A robotic mower's outer body floats on four flexible supports, so that a knock from any side shifts it up to 5 mm and it then returns to the middle. With z = 0 on the chassis top, each support is fixed over two spigots, 5.8 mm in diameter and 2.4 mm high, 26 mm apart, by 3.5 mm screws with 9 mm washers. The body's plate, 2.8 mm thick with a 9 mm hole, lies with its underside at z = 30. It must press on by hand and come off with a firm pull. The body weighs about 1.4 kg, and a knock of 10 to 25 N is shared by all four. Sun, frost and rain for years; 80,000 pieces a year.

A single piece of EPDM does the work of spring, joint and snap, and it stands ozone and frost. The column is 12 mm thick between a broad foot and a broad shoulder, so it bends equally in every direction. The force at which it gives way is still to be tested.

The foot is 3 mm thick against 2.4 mm spigots. The washers therefore squeeze the rubber by 0.6 mm and then stop on the plastic.

At z = 30 an 18 mm shoulder carries the body. Above it a 9 mm neck fills the hole, and a tapered head, 11.2 mm at its widest, snaps through and holds by 1.1 mm all round.

Neck and shoulder are undercuts along the axis, so the mould parts lengthwise through the column, and two pins form the holes in the foot.

The model, in FreeCAD:

```python
"""Shell post. A rubber column that shears when the outer body is knocked; its head snaps through the body's plate, the skirt."""

import FreeCAD as App
import Part
from FreeCAD import Vector

WALL = 3
SKIRT_WALL = 2.8
POST_HIGH = 30
POST_HEAD = 6
POST_SCREW = 13
POST_SPIGOT = (5.8, 2.4)


def turned(profile):
    """The solid that a profile of (radius, z) sweeps round the z axis."""
    points = [Vector(r, 0, z) for r, z in profile]
    face = Part.Face(Part.makePolygon(points + points[:1]))
    return face.revolve(Vector(0, 0, 0), Vector(0, 0, 1), 360)


neck = POST_HIGH + SKIRT_WALL
length = 2 * POST_SCREW + 12
post = Part.makeBox(length, 18, WALL, Vector(-length / 2, -9, 0))
post = post.makeFillet(5, [e for e in post.Edges if abs(e.CenterOfMass.z - WALL / 2) < 1e-6])
for x in (-POST_SCREW, POST_SCREW):
    post = post.cut(Part.makeCylinder(POST_SPIGOT[0] / 2, WALL + 2, Vector(x, 0, -1)))
post = post.fuse(turned([(0, WALL), (8, WALL), (6, 8), (6, POST_HIGH - 7), (9, POST_HIGH - 3), (9, POST_HIGH), (4.5, POST_HIGH), (4.5, neck), (5.6, neck),
                         (5.6, neck + 1), (3, neck + POST_HEAD), (0, neck + POST_HEAD)]))

result = post.removeSplitter()
Part.show(result)
```
